- If a robot's base joint runs away, this piece catches it, once, in either direction.
- Datum: mouth of a blind vertical hole, Ø20 H7 and 37 mm deep, in an iron casting.
- A screw head Ø16 on the turning part strikes sideways, between 39.5 and 49.5 mm above the mouth.
- The turning part's flat underside passes 48 mm above the mouth.
- A urethane sleeve, bore 16, outside 20, length 14 mm, softens light touches at the striking height.
- Free space to either side: 24 mm of travel.
- Energy: 520 J. The force must stay below 30 kN, since the screw shears at about 42 kN.
- 400 a year, indoors; replaced after a crash.

A rigid stop would pass the whole blow to the screw. This one absorbs it by bending: 22 kN over 24 mm is 528 J.

The force acts about 43 mm above the hole. A 20 mm pin bends fully at 22,000 × 43 / (20³ / 6) ≈ 710 MPa, about where 42CrMo4 yields when bought at 30 HRC. It is tough enough to bend without breaking, and needs no heat treatment after turning. The real bending force is to be tested.

The pin is 82.5 mm long and is pressed in 36 deep. Its top ends 1.5 mm under the turning part, which therefore keeps it in its hole, and overlaps the screw head by 7 mm. The lower 68.5 mm are ground to 20.03 for a press fit. The top 14 mm are necked to 16.08, so that the sleeve grips and ends flush with the shank.

CAD program (FreeCAD, mm):

```python
"""Stop pin, upright. z = 0 is its foot, 36 mm below the mouth of the hole."""

import FreeCAD as App
import Part
from FreeCAD import Vector

SKIRT_UNDER = 148
STOP_FIT = 20.03
STOP_FOOT = 64
STOP_TOP = SKIRT_UNDER - 1.5
STOP_SLEEVE = (16, 20, 14)
EDGE = 0.5
LINER_GRIP = 0.08

# The skirt above it keeps it in its blind hole
length = STOP_TOP - STOP_FOOT
shoulder = length - STOP_SLEEVE[2]
foot = Part.makeCylinder(STOP_FIT / 2, shoulder)
neck = Part.makeCylinder((STOP_SLEEVE[0] + LINER_GRIP) / 2, STOP_SLEEVE[2], Vector(0, 0, shoulder))
pin = foot.fuse(neck).removeSplitter()

# Both rims of the foot and the top rim of the neck
rims = [e for e in pin.Edges if isinstance(e.Curve, Part.Circle)
        and (abs(e.Curve.Radius - STOP_FIT / 2) < 1e-4 or abs(e.CenterOfMass.z - length) < 1e-4)]
result = pin.makeChamfer(EDGE, rims)
Part.show(result)
```
